We need the upper end shield of a vertical pump motor, 3,000 a year. It closes the frame and holds the shaft's upper bearing. Heights are from the frame's top face.

- Frame: 115 mm bore, 4.5 mm deep from the top face and 113 mm below that, 125 mm barrel, fins out to 140 mm. Four M5 bolts, 90° apart on a 132 mm circle, clamp shield and frame to the pump.
- Bearing: 6203 (40 x 12 mm), from −8 to +4, 188 N sideways. It must slide as the shaft grows; a wave washer 1.9 mm high presses on it with 70 N.
- Shaft: 17 mm, continuing up to a 114 mm fan whose underside is at +14.
- Fan cover: 141.6 mm inside, held by four radial M5 screws at +14, each 7° clockwise from a bolt, seen from above. Air flows down inside it to the fins.
- Winding: reaches −7, between radii 32.5 and 51.5 mm.

The rotor's air gap is 0.3 mm. Coolant may splash in through the cover.

With an air gap of 0.3 mm the bearing must sit true to the frame. Bearing seat and spigot are therefore turned in one chucking, on a single A380 die casting.

The seat is 40.02 mm, so the outer ring can slide, and the pocket leaves 1.9 mm above it for the wave washer. The wall round the bearing is 4.5 mm; 188 N over 40 x 12 mm is only 0.4 MPa.

The 4 mm plate ends at 125 mm diameter, which leaves the air an 8 mm ring inside the cover. Four posts, 21 mm high, stand across that ring. Each takes a frame bolt down its length and a cover screw from the side, so the cover needs no brackets. They start nearly 3 mm outside the fan's rim and are hollowed behind the cover screws, leaving about 6 mm of thread.

The shaft's hole is 18 mm, 0.5 mm clear a side. Whether splash gets through it is to be tested.

The part in OpenSCAD (millimetres):

```openscad
// End shield. Heights count from the pump's underside; the frame's top face is at 470.

$fn = 180;

DIE_STOCK = 0.5;
DIE_DRAFT = 1.5;
PIN_DRAFT = 3;
SPIGOT_PLAY = 0.02;
LEAD_IN = 0.5;
M5_CLEAR = 5.5;
SPIGOT_H = 4;
WELL_R = 53.5;
TIE_R = 66;
TIE_ANGLES = [45, 135, 225, 315];
UPPER = [17, 40, 12];
UPPER_Z = 462;
BEARING_GRIP = 0.01;
WAVE_H = 1.9;
STATOR_R = 57.5;
BORE_R = 30;
FRAME_TOP = 470;
FRAME_R = 62.7;
SHIELD_T = 4;
HOUSING_R = 24.5;
HOUSING_TOP = 480;
POST_TOP = 491;
POST_IN = 60;
SHIELD_BORE = 18;
COVER_R = 72;
COVER_T = 1.2;
COVER_SCREW_Z = 484;
COVER_ANGLES = [for (a = TIE_ANGLES) a - 7];
POCKET_Z = UPPER_Z + UPPER[2] + WAVE_H;
POST_R = COVER_R - COVER_T - 0.1;
SPIGOT_R = STATOR_R - SPIGOT_PLAY / 2;
eps = 0.1;

function polar(radius, angle) = [radius * cos(angle), radius * sin(angle)];

function arc(centre, radius, from, to, steps = 16) =
    [for (i = [0 : steps]) centre + polar(radius, from + (to - from) * i / steps)];

function xy(p) = [p[0], p[1]];
function unit(v) = v / norm(v);

// The points of corner p between its neighbours a and b, rounded if p has a fillet.
function corner(a, p, b, steps = 16) =
    len(p) < 3 ? [p] :
    let (
        u = unit(xy(a) - xy(p)),
        v = unit(xy(b) - xy(p)),
        half = acos(u * v) / 2,
        inward = unit(u + v),
        across = unit(v - u),
        centre = xy(p) + inward * p[2] / sin(half)
    )
    [for (i = [0 : steps])
        let (w = (90 - half) * (2 * i / steps - 1))
        centre + p[2] * (across * sin(w) - inward * cos(w))];

// A place on the side of the motor, its z pointing outward.
module radial(radius, angle, z) {
    rotate([0, 0, angle]) translate([radius, 0, z]) rotate([0, 90, 0]) children();
}

// A solid of revolution about z from corners [r, z] or [r, z, fillet].
module turned(outline) {
    n = len(outline);
    rotate_extrude()
        polygon([for (i = [0 : n - 1])
            each corner(outline[(i + n - 1) % n], outline[i], outline[(i + 1) % n])]);
}

// Section of a post between two angles, its sides moved in by inset.
function post_section(from, to, inset, round_ = 2) =
    let (
        r_in = POST_IN - 0.6,
        r_out = POST_R + DIE_STOCK + 0.6,
        c_in = r_in + round_,
        c_out = r_out - round_,
        d_in = asin(round_ / c_in),
        d_out = asin(round_ / c_out),
        r = round_ - inset,
        outer = arc([0, 0], r_out - inset, from + d_out, to - d_out),
        inner = arc([0, 0], r_in + inset, to - d_in, from + d_in)
    )
    concat(
        arc(polar(c_in, from + d_in), r, from + d_in - 180, from - 90),
        arc(polar(c_out, from + d_out), r, from - 90, from + d_out),
        [for (i = [1 : len(outer) - 2]) outer[i]],
        arc(polar(c_out, to - d_out), r, to - d_out, to + 90),
        arc(polar(c_in, to - d_in), r, to + 90, to - d_in + 180),
        [for (i = [1 : len(inner) - 2]) inner[i]]
    );

module post(from, to, z, height) {
    low = post_section(from, to, 0);
    high = post_section(from, to, height * tan(DIE_DRAFT));
    n = len(low);
    polyhedron(
        points = concat([for (p = low) [p[0], p[1], z]],
                        [for (p = high) [p[0], p[1], z + height]]),
        faces = concat(
            [[for (i = [0 : n - 1]) i]],
            [[for (i = [0 : n - 1]) 2 * n - 1 - i]],
            [for (i = [0 : n - 1]) [i, n + i, n + (i + 1) % n, (i + 1) % n]]
        ),
        convexity = 4
    );
}

// A rounded 10 x 14 recess that widens upward.
module screw_recess(height) {
    round_ = 2.5;
    hull()
        for (x = [-1, 1], y = [-1, 1])
            translate([x * (10 / 2 - round_), y * (14 / 2 - round_), 0])
                cylinder(h = height, r1 = round_, r2 = round_ + height * tan(DIE_DRAFT));
}

module shield_casting() {
    s = DIE_STOCK;
    under = FRAME_TOP - DIE_STOCK;
    top = FRAME_TOP + SHIELD_T;
    lean = tan(PIN_DRAFT);
    lip = under - SPIGOT_H;
    mouth = UPPER_Z - 1 - s;
    seat = UPPER[1] / 2 - s;
    difference() {
        union() {
            turned([
                [SHIELD_BORE / 2, POCKET_Z - s], [seat - 15 * lean, POCKET_Z - s],
                [seat, mouth], [HOUSING_R, mouth],
                [HOUSING_R + 0.6, FRAME_TOP, 2], [WELL_R - 0.3, FRAME_TOP, 1.5],
                [WELL_R, lip], [STATOR_R + s, lip],
                [STATOR_R + s + 0.2, under], [FRAME_R, under],
                [FRAME_R - 0.2, top], [HOUSING_R - 1, top, 2],
                [HOUSING_R - 1.5, HOUSING_TOP, 3], [SHIELD_BORE / 2 + 0.3, HOUSING_TOP]
            ]);
            // each takes a tie bolt and a cover screw
            for (i = [0 : len(TIE_ANGLES) - 1])
                post(COVER_ANGLES[i] - 5, TIE_ANGLES[i] + 5, under, POST_TOP - under);
        }
        for (a = COVER_ANGLES)
            rotate([0, 0, a - 3.5]) translate([POST_IN - 0.5, 0, top])
                screw_recess(POST_TOP - top + eps);
    }
}

mouth = UPPER_Z - 1;
lip = FRAME_TOP - SPIGOT_H;
seat = UPPER[1] / 2 + BEARING_GRIP;

difference() {
    intersection() {
        shield_casting();
        turned([
            [0, POCKET_Z], [seat, POCKET_Z],
            [seat, mouth + LEAD_IN], [seat + LEAD_IN, mouth],
            [BORE_R, mouth], [BORE_R, lip],
            [SPIGOT_R - LEAD_IN, lip], [SPIGOT_R, lip + LEAD_IN],
            [SPIGOT_R, FRAME_TOP], [POST_R, FRAME_TOP],
            [POST_R, POST_TOP], [0, POST_TOP]
        ]);
    }
    for (a = TIE_ANGLES)
        rotate([0, 0, a]) translate([TIE_R, 0, FRAME_TOP - 1])
            cylinder(h = POST_TOP - FRAME_TOP + 2, d = M5_CLEAR);
    for (a = COVER_ANGLES)
        radial(POST_R, a, COVER_SCREW_Z)
            translate([0, 0, -(POST_R - POST_IN + 2)])
                cylinder(h = POST_R - POST_IN + 2 + eps, r = 2.5);
}
```
